A playground rider stands on a coil spring of 18 mm round bar, and this clamp ties that bar to flat steel in three places on each rider, 600 a year in all. In one place the bar lies on an 8 mm plate. In the other two it lies against 13 mm of steel. The holes stand 30 mm apart, one on each side of the bar, and are 11 mm across at the narrowest. Take the bar's axis as datum: on the side away from the steel, the spring's next turn passes 40 mm from it at rest and comes closer as the rider leans, and a finger needs 12 mm there. The pull reaches 2,300 N. Everything stands in the rain and is shaken daily.

One U-bolt serves all three places if its legs suit the thicker stack. From the bar's axis that is 9 mm of bar, 13 mm of steel and 13.4 mm of washer and locking nut, 35.4 mm together. Legs of 39 mm leave 3.6 mm of thread beyond the nut. The thread is 24 mm long and begins 15 mm from the axis, so the nut also draws tight on the 8 mm plate.

The rod is 10 mm mild steel with M10 ends. Two legs share 2,300 N over 116 mm² of thread, about 20 MPa.

The bow has an inside radius of 10 mm, one rod diameter. It bears on top of the bar and leaves 1 mm at each side. Its back lies 19 mm from the axis, so 21 mm stays open to the next turn at rest.

Threads are cut on the straight rod, which is then bent and given a zinc coat.

The part in CadQuery (millimetres):

```python
"""Short U-bolt."""

import cadquery as cq

WIRE = 18
U_ROD = 10
U_SPAN = 30
SHORT_U_LEG = 39
U_DROP = (U_SPAN - U_ROD - WIRE) / 2  # the bow bears on the wire
leg = SHORT_U_LEG

bow = (
    cq.Workplane("XZ")
    .moveTo(U_SPAN / 2, -leg)
    .lineTo(U_SPAN / 2, -U_DROP)
    .threePointArc((0, U_SPAN / 2 - U_DROP), (-U_SPAN / 2, -U_DROP))
    .lineTo(-U_SPAN / 2, -leg)
)

bolt = (
    cq.Workplane("XY", origin=(U_SPAN / 2, 0, -leg))
    .circle(U_ROD / 2)
    .sweep(bow)
)

result = bolt
```
